Design the left flank of a floor robot's base; it meets doors and shoes. Datum: centreline (x outward), floor, y forward.

Outer face: x 222 at z 60 and 220.5 at z 205. Above that it leans in, by z 272, to 210 ahead of y −79 and to 173 behind. The tail is at y −213, its corner radius 72; the rear cover starts at a seam near x 183.

It rests on a 3 mm deck, its top at z 269 and its edge near x 198.2, with M3 threads at (192, −55) and (192, 0). Lower down, a 3 mm flange with its top at z 181 has an 8.8 × 4 mm slot at (203, −38).

Keep clear of: the wheel, radius 63 at y 26, z 63, which comes off sideways; a 28 mm handle tube at x 190, pivoting at y −70.5, z 120 and leaning back 12 to 30 degrees; the bumper's edge, y 54.6 at z 120 and 44.3 at z 205, which moves back 8 mm, or up to 9.7 mm at this flank when a blow on the corner turns the bumper. 4,000 a year.

PC-ABS takes knocks better than plain ABS. The cover is a 3 mm shell, some 2.5 mm at the foot of the slope behind the handle's step, moulded so that the cavity lifts off upward and the core leaves below.

Both screws go down through a ledge at the top, into the deck. That leaves the long skirt free at the bottom, so a rib inside it ends in a thin finger, 7.5 mm wide, that drops 5 mm into the flange's slot. A kick low down levers the skirt about this finger: at z 80 the flange takes 190 / 91 = 2.1 times the kick, and the two screws together hold the top against 1.1 times it, outward. Without the finger they would be pried up over the deck's edge, 6 mm away, with some 30 times the kick.

The slot would take a finger 8 mm wide, but the rib widens upward to let the core go: it would reach x 198.16 and bite 0.05 mm into the deck's edge. So its whole inner edge stands 0.5 mm further out and clears the deck by 0.45 mm. The finger has 0.9 mm of play inward in its slot, and the skirt gives that much there, and about twice as much at z 80, before the flange takes a kick.

An arch of about 72 mm radius lets the wheel come off past it with some 9 mm all round. The notch for the handle tube reaches from the seam out to x 206 and runs back from y −80 so that the tube can lean through its whole range. The front edge follows the bumper's slant 10.1 to 10.8 mm behind it. For the bumper's straight stroke 9 mm would do, but a blow on the corner brings its inturned top edge back 9.7 mm, and that would strike the cover near z 203. There 1.1 mm is now left, and nowhere less than 0.4 mm.

The part in build123d (millimetres):

```python
"""Left cover. It is drawn on the right and mirrored at the end, so outward is -x in the result."""

import math
from build123d import *

X, Y, Z = Axis.X, Axis.Y, Axis.Z
CUT, KEEP, APART = Mode.SUBTRACT, Mode.INTERSECT, Mode.PRIVATE


def sin(degrees):
    return math.sin(math.radians(degrees))


def cos(degrees):
    return math.cos(math.radians(degrees))


def tan(degrees):
    return math.tan(math.radians(degrees))


def polar(r, degrees, centre=(0, 0)):
    return centre[0] + r * cos(degrees), centre[1] + r * sin(degrees)


def both(points):
    """Points of the right side, followed by their mirror images."""
    return [*points, *((-p[0], *p[1:]) for p in points[::-1] if p[0])]


def sided(side, points):
    return [(side * p[0], *p[1:]) for p in points]


def rect(u0, u1, v0, v1, r=0):
    return [(u0, v0, r), (u1, v0, r), (u1, v1, r), (u0, v1, r)]


def about(centre, w, h, r=0):
    return rect(centre[0] - w / 2, centre[0] + w / 2, centre[1] - h / 2, centre[1] + h / 2, r)


MID = (0, 0)
PLATE = 3
WALL = 3
SEAM = 0.5
CLEAR = {2: 2.4, 3: 3.4, 4: 4.5, 5: 5.5, 6: 6.6, 8: 8.4}
SHELL_Z = 272
CREASE_Z = 205
SKIRT_Z = 60
BASE_ROWS = [(SKIRT_Z, 222, -213, 1400, 72), (CREASE_Z, 220.5, -211, 1400, 71), (SHELL_Z, 173, -199, 450, 50)]
STEP_Y = -79
BASE_SEAM_X = 183
ARCH_R = 72
LEG_SLOT = (174.5, 206, -161, -80.5)
CHASSIS_Z = 175
DECK_Z = 266
CHASSIS_TOP = CHASSIS_Z + PLATE
SIDE_COVER_SCREWS = [(192, -55), (192, 0)]
SKIRT_HOOK = (203, -38)
AXLE_Y = 26
WHEEL_R = 63


def level(on, at):
    """A sketch plane. Across X it has the coordinates (y, z), across Y (x, z), across Z (x, y)."""
    if isinstance(on, Plane):
        return on.offset(at)
    return Plane.YZ.offset(at) if on is X else Plane.XZ.offset(-at) if on is Y else Plane.XY.offset(at)


def corners_of(points):
    """For each corner of a polygon, counter-clockwise: its place, its radius, the ways in and out, half its turn, and the way inward."""
    places = [Vector(*p[:2]) for p in points]
    if sum(a.cross(b).Z for a, b in zip(places, places[1:] + places[:1])) < 0:
        points, places = points[::-1], places[::-1]
    for k, corner in enumerate(places):
        a, b = (corner - places[k - 1]).normalized(), (places[(k + 1) % len(places)] - corner).normalized()
        yield corner, sum(points[k][2:]), a, b, math.atan2(a.cross(b).Z, a.dot(b)) / 2, Vector(-(a + b).Y, (a + b).X).normalized()


def set_in(points, inset):
    """The corners of a polygon that runs inside this one."""
    return [(*tuple(corner + inward * inset / math.cos(half))[:2], r and max(r - inset * math.copysign(1, half), 0.3)) for corner, r, _, _, half, inward in corners_of(points)]


def sketch(points, inset=0):
    """A polygon of corners (u, v) or (u, v, radius), set in by inset."""
    turns = []
    for corner, r, a, b, half, inward in corners_of(set_in(points, inset)):
        r = math.copysign(r, half)
        turns.append([corner - a * r * math.tan(half), corner + inward * r * (1 / math.cos(half) - 1), corner + b * r * math.tan(half)] if r else [corner])
    edges = []
    for here, following in zip(turns, turns[1:] + turns[:1]):
        if len(here) == 3:
            edges.append(Edge.make_three_point_arc(*here))
        if (following[0] - here[-1]).length > 1e-6:
            edges.append(Edge.make_line(here[-1], following[0]))
    return Face(Wire(edges))


def disc(d, centre=MID):
    return Pos(*centre) * Face(Wire.make_circle(d / 2))


def pad(on, points, start, end, draft=0, inset=0, mode=Mode.ADD):
    """Extrudes a polygon from start to end; it narrows on the way by the draft."""
    first, last = level(on, start), level(on, end)
    if draft:
        return loft([first * sketch(points, inset), last * sketch(points, inset + abs(end - start) * tan(draft))], ruled=True, mode=mode)
    return extrude(first * sketch(points, inset), abs(end - start), dir=last.origin - first.origin, mode=mode)


def pegs(on, d, centres, start, end, draft=0, mode=Mode.ADD):
    """A pattern of round bosses from start to end."""
    first, length = level(on, start), abs(end - start)
    way = level(on, end).origin - first.origin
    planes = [Plane(first.from_local_coords(tuple(c[:2])), z_dir=way) for c in centres]
    if draft:
        cones = [Solid.make_cone(d / 2, d / 2 - length * tan(draft), length, p) for p in planes]
        return Part() + cones if mode is APART else add(cones, mode=mode)
    return extrude([p * disc(d) for p in planes], length, dir=way, mode=mode)


def holes(on, d, centres, start, end, draft=0):
    pegs(on, d, centres, start, end, draft, CUT)


def nose(z, half, tip, crown, corner, back, taper, inset=0):
    """The edges of a skin's outline: from y = back along one side, round the crowned end and along the other."""
    way, centre_y = math.copysign(1, tip), abs(tip) - crown
    half, crown, corner = half - inset, crown - inset, corner - inset
    meet = taper + math.degrees(math.acos((half * cos(taper) - corner - centre_y * sin(taper)) / (crown - corner)))
    centre = polar(crown - corner, meet, (0, centre_y))
    right = [(half - way * back * tan(taper), way * back), *(polar(corner, a, centre) for a in (taper, (taper + meet) / 2, meet)), (0, centre_y + crown)]
    p = [Vector(x, way * y, z) for x, y in both(right)]
    return [Edge.make_line(*p[:2]), *(Edge.make_three_point_arc(*p[k:k + 3]) for k in (1, 3, 5)), Edge.make_line(*p[7:])]


def skin(rows, back, taper, inset=0, smooth=False, mode=Mode.ADD):
    """Lofts a body through rows."""
    outlines = [nose(*row, back, taper, inset) for row in rows]
    return loft([Face(Wire([*e, Edge.make_line(e[-1] @ 1, e[0] @ 0)])) for e in outlines], ruled=not smooth, mode=mode)


def above(plane, at=0, mode=CUT):
    return pad(plane, about(MID, 900, 900), at, at + 400, mode=mode)


def base_body(wall):
    """The rear base, less a wall; the sloping shoulder takes more inset."""
    (z0, *low), crease, (z2, half, *high) = BASE_ROWS
    with BuildPart(mode=APART) as body:
        skin([(z0 - bool(wall), *low), crease, (z2, half - wall / 4, *high)], 120, 0, wall)
        if wall:
            above(Z, SHELL_Z - wall)
    return body.part


def side_body(wall):
    """The same with the wider block ahead of the step at STEP_Y."""
    with BuildPart(mode=APART) as body:
        add(base_body(wall))
        loft([Pos(0, 0, z) * sketch(rect(100, x, y, 110), wall) for z, x, y in ((CREASE_Z, BASE_ROWS[1][1], STEP_Y), (SHELL_Z, 210, STEP_Y + 1))], ruled=True)  # its rear face stands upright
        if wall:
            above(Z, SHELL_Z - wall)
    return body.part


def pedal_notch(mode=CUT):
    return pad(Z, rect(159, 260, -250, -107), 20, 82, draft=0.6, mode=mode)


def between_seams(x, gap=0, mode=KEEP):
    """What lies between two upright seams, which lean in by the draft."""
    return pad(Y, both([(x + gap + 1.4, 0), (x + gap - 1.9, 300)]), -300, 300, mode=mode)


def leg_slot(side, mode=CUT):
    x0, x1, y0, y1 = LEG_SLOT
    return pad(Z, sided(side, [(x0, y0, 8), (x1, y0, 12), (x1, y1, 8), (x0, y1)]), 200, 300, draft=-0.6, inset=0.6, mode=mode)


def cover_front_edge(mode=CUT):
    """Stays clear of the bumper's edge when a blow on the corner turns the bumper."""
    return pad(X, [(8.5, 300), (33.5, CREASE_Z), (44.5, 120), (130, 120), (130, 300)], -260, 260, mode=mode)


def wheel_arch(mode=CUT):
    return pad(X, [(AXLE_Y + s * w, z, r) for s, w, z, r in ((-1, ARCH_R + 1, -10, 0), (1, ARCH_R + 1, -10, 0), (1, ARCH_R - 1, WHEEL_R + ARCH_R, ARCH_R - 1), (-1, ARCH_R - 1, WHEEL_R + ARCH_R, ARCH_R - 1))], -260, 260, mode=mode)


side = -1

x, y = SKIRT_HOOK
with BuildPart() as part:
    add(side_body(0))
    with BuildPart(mode=CUT):
        add(side_body(WALL))
        with BuildPart(mode=CUT):  # a rib whose finger drops into the side frame; it widens upward, yet clears the deck's edge
            pad(Z, rect(x - 3.5, 230, y - 0.7, y + 0.7), CHASSIS_TOP - 2, SHELL_Z, draft=-0.52)
            pad(Y, rect(x + 4, 240, 170, CHASSIS_TOP + PLATE + 0.5), y - 5, y + 5, mode=CUT)
    with BuildPart(mode=CUT):
        between_seams(BASE_SEAM_X, SEAM, Mode.ADD)
        pad(Z, rect(-260, 0, -260, 260), 0, 290)
    leg_slot(1)
    cover_front_edge()
    wheel_arch()
    pad(X, rect(AXLE_Y + 30, 140, 0, 130), 0, 260, mode=CUT)
    holes(Z, CLEAR[3] + 0.2, SIDE_COVER_SCREWS, DECK_Z, 280)
    if side > 0:
        pedal_notch()
    else:
        mirror(about=Plane.YZ, mode=Mode.REPLACE)

result = part.part
```
